- This is the neck of a toy figure. The head turns on it all the way round, by hand, and stays where it is put.
- Datum: the top of the body's column, heights upward.
- Column: ABS, with a 7.0 mm port, narrowing 0.5° a side from 4.3 mm deep and free to 14.4 mm. Three flats 2.75 mm from the axis start 10.8 mm deep. The fourth side has a window 3.2 mm wide, 4.9 to 7.5 mm deep. The neck pulls out of here at 10 to 30 N.
- Head: an ABS bearing, bored 7.5 mm from 7 to 16 mm up. A 45° cone leads to a 6.9 mm bore that narrows to 6.7 mm and opens on a flat face at 27.5 mm, with 3 mm free above. The head must never come off here.
- The head weighs 11 g, 7.5 mm off the axis.
- A child may push it with 20 N, 42 mm up.
- 100,000 a year.

Two different grips are needed: one that lets go in the column and one that never does in the head. Both are springs, and the neck rubs on ABS, so it is moulded in acetal.

Below a 9.5 mm collar, 4.5 mm high, is a 6.9 mm plug with three flats and a barbed tongue. Its return slope of 42° releases at a firm pull. The push gives 20 × 42 = 840 N mm at the plug's root, or 27 MPa with the 2.8 mm core hole and an estimated 27 × 2.2 = 59 in the 0.3 mm fillet, against a yield of about 65.

Above, a 7.4 mm journal takes side loads and a cone the head's weight. Two prongs rise from it. Each has a pad, curved like the bore and sprung in by 0.25 mm, that makes the friction. I estimate 6 to 10 N mm, where the head lying on its side asks 0.8. Square hooks at the tips snap over the flat face for good.

CAD program (CadQuery, mm):

```python
"""Collar. The neck: a collar with a plug below it, and above it a journal and two prongs, whose pads rub and whose hooks catch in the head's bearing. Heights count from the collar's top, 4.5 mm above the top of the column."""

import math
import cadquery as cq

TUBE_D = 9.5
EDGE_R = 0.5
PLUG_D, PLUG_L, BORE_D = 6.9, 14, 7
BORE_DRAFT, DRAWN_L = 0.5, 6.5  # bore and plug taper alike, from so far before the key
LEAD_IN = 0.3
TONGUE_TIP, TONGUE_ROOT = 4.9, 11.8  # from the shoulder: the plug is whole where it leaves the port
TIP_T, ROOT_T, SLIT_W = 0.9, 1.6, 1  # the tongue tapers, and bends 0.35 at a strain of 1%
SLIT_RUN_OUT, SLIT_R = 1.2, 1.2  # eases the notch in front of the tongue
BARB_H, BARB_W, BARB_LAND, BARB_LEAD = 0.45, 2.6, 0.3, 25
ACETAL_RETURN = 42
KEY_AT, KEY_L = 2.7, 3.5  # three flats on the nose carry the twist, and let it in only with the barb at a window
COLLAR_L = 4.5
JOURNAL_D = 7.4
JOURNAL_TOP = 11.5
PIVOT_D, PIVOT_TOP, PRONG_PLAY = 6.7, 23, 0.2  # the bore above the journal, with two prongs in it
SPLIT_FROM, SPLIT_ROOT, SPLIT_TIP = 10.5, 1.2, 2.2
PIVOT_CORE_D, PIVOT_CORE_END = 2.8, -6.5
PAD_L, PAD_W, PAD_SQUEEZE, PAD_LEAD = 0.6, 4.5, 0.25, 10  # a friction pad on each prong, curved like the bore and drawn relaxed
HOOK_H, HOOK_L, HOOK_PLAY, HOOK_LEAD = 0.4, 2.2, 0.2, 25  # square hooks, snapped in once: the head comes off by its plug
KEY_FROM = PLUG_L - KEY_L


def tan(degrees):
    return math.tan(math.radians(degrees))


def turned(points):
    """A solid of revolution about Z through the corners (r, z)."""
    return cq.Workplane("XZ").polyline(points).close().revolve(360, (0, 0), (0, 1))


def barrel(d, key, end):
    """The round body of a plug or bore whose key begins at a depth: straight at the mouth, and drafted further in."""
    r, start = d / 2, key - DRAWN_L
    body = turned([(0, 0), (r, 0), (r, start), (r - (end - start) * tan(BORE_DRAFT), end), (0, end)])
    return body.rotate((0, 0, 0), (0, 0, 1), 180)


def plug(back_angle):
    """The plug: a solid root, a keyed nose, and a tongue that is rooted in the nose and carries a barb, curved like the bore."""
    r, deep = PLUG_D / 2, 2 * BARB_H
    rise = TONGUE_TIP + BARB_H / tan(back_angle)
    land = rise + BARB_LAND
    root = r - (TONGUE_ROOT - KEY_FROM + DRAWN_L) * tan(BORE_DRAFT) - ROOT_T
    notch = (r - TIP_T - SLIT_W, TONGUE_TIP - LEAD_IN)
    tongue = [(PLUG_D, TONGUE_TIP), (r - TIP_T, TONGUE_TIP), (root, TONGUE_ROOT)]
    slits = (
        cq.Sketch()
        .polygon([*tongue, (root - SLIT_W, TONGUE_ROOT), notch, (PLUG_D, notch[1] - 2 * SLIT_RUN_OUT), tongue[0]])
        .vertices(">Y")
        .fillet(0.4 * SLIT_W)
        .reset()
        .vertices(cq.NearestToPointSelector((*notch, 0)))
        .fillet(SLIT_R)
        .reset()
    )
    barb = (
        turned([
            (0, rise - deep / tan(back_angle)),
            (r - deep, rise - deep / tan(back_angle)),
            (r, rise),
            (r, land),
            (r - deep, land + deep / tan(BARB_LEAD)),
            (0, land + deep / tan(BARB_LEAD)),
        ])
        .translate((BARB_H, 0, 0))
        .intersect(cq.Workplane().box(PLUG_D, BARB_W, PLUG_L, centered=(False, True, False)))
    )
    part = barb.union(barrel(PLUG_D, KEY_FROM, PLUG_L))
    # a flat on each of the nose's four sides that has no latch
    flat = cq.Workplane().box(BORE_D, BORE_D, PLUG_L, centered=(False, True, False)).translate((KEY_AT, 0, KEY_FROM))
    for side in (90, 180, 270):
        part = part.cut(flat.rotate((0, 0, 0), (0, 0, 1), side))
    part = part.faces(">Z").edges().chamfer(LEAD_IN)
    return part.cut(cq.Workplane("XZ").placeSketch(slits).extrude(PLUG_D, both=True))


def pivot_core(top=PIVOT_TOP + HOOK_PLAY + HOOK_L):
    """The drafted hole that cores the collar from between its prongs."""
    r = PIVOT_CORE_D / 2
    return turned([(0, PIVOT_CORE_END), (r, PIVOT_CORE_END), (r + (top - PIVOT_CORE_END) * tan(BORE_DRAFT), top), (0, top)])


r, journal, bore, prong = TUBE_D / 2, JOURNAL_D / 2, PIVOT_D / 2, (PIVOT_D - PRONG_PLAY) / 2
root, catch = JOURNAL_TOP + journal - prong, PIVOT_TOP + HOOK_PLAY
land, tip = catch + BARB_LAND, catch + HOOK_L

pad = turned([(0, catch - PAD_L - bore / tan(PAD_LEAD)), (bore, catch - PAD_L), (bore, catch), (0, catch)])
hook = turned([(0, catch), (bore, catch), (bore, land), (bore - (tip - land) * tan(HOOK_LEAD), tip), (0, tip)])
grip = (
    pad.translate((PAD_SQUEEZE, 0, 0))
    .union(hook.translate((PAD_SQUEEZE + HOOK_H, 0, 0)))
    .intersect(cq.Workplane().box(TUBE_D, PAD_W, tip, centered=(False, True, False)))
)

rounded = [(r, -COLLAR_L), (r, 0), (journal, 0)]
section = cq.Sketch().polygon(
    [(0, -COLLAR_L), *rounded, (journal, JOURNAL_TOP), (prong, root), (prong, catch), (0, catch), (0, -COLLAR_L)]
)
for corner in rounded:
    section = section.vertices(cq.NearestToPointSelector((*corner, 0))).fillet(EDGE_R).reset()

split = (
    cq.Sketch()
    .polygon([
        (-SPLIT_ROOT / 2, SPLIT_FROM),
        (SPLIT_ROOT / 2, SPLIT_FROM),
        (SPLIT_TIP / 2, tip),
        (-SPLIT_TIP / 2, tip),
        (-SPLIT_ROOT / 2, SPLIT_FROM),
    ])
    .vertices("<Y")
    .fillet(0.4 * SPLIT_ROOT)
    .reset()
)

collar = (
    cq.Workplane("XZ")
    .placeSketch(section)
    .revolve(360, (0, 0), (0, 1))
    .union(grip)
    .union(grip.rotate((0, 0, 0), (0, 0, 1), 180))
    .cut(cq.Workplane("XZ").placeSketch(split).extrude(TUBE_D, both=True))
    .union(plug(ACETAL_RETURN).rotate((0, 0, 0), (1, 0, 0), 180).translate((0, 0, -COLLAR_L)))
)
collar = (
    collar.edges("%CIRCLE")
    .filter(lambda e: abs(e.Center().z + COLLAR_L) < 1e-3 and abs(e.radius() - PLUG_D / 2) < 1e-3)
    .fillet(LEAD_IN)
    .cut(pivot_core())
)

result = collar
```
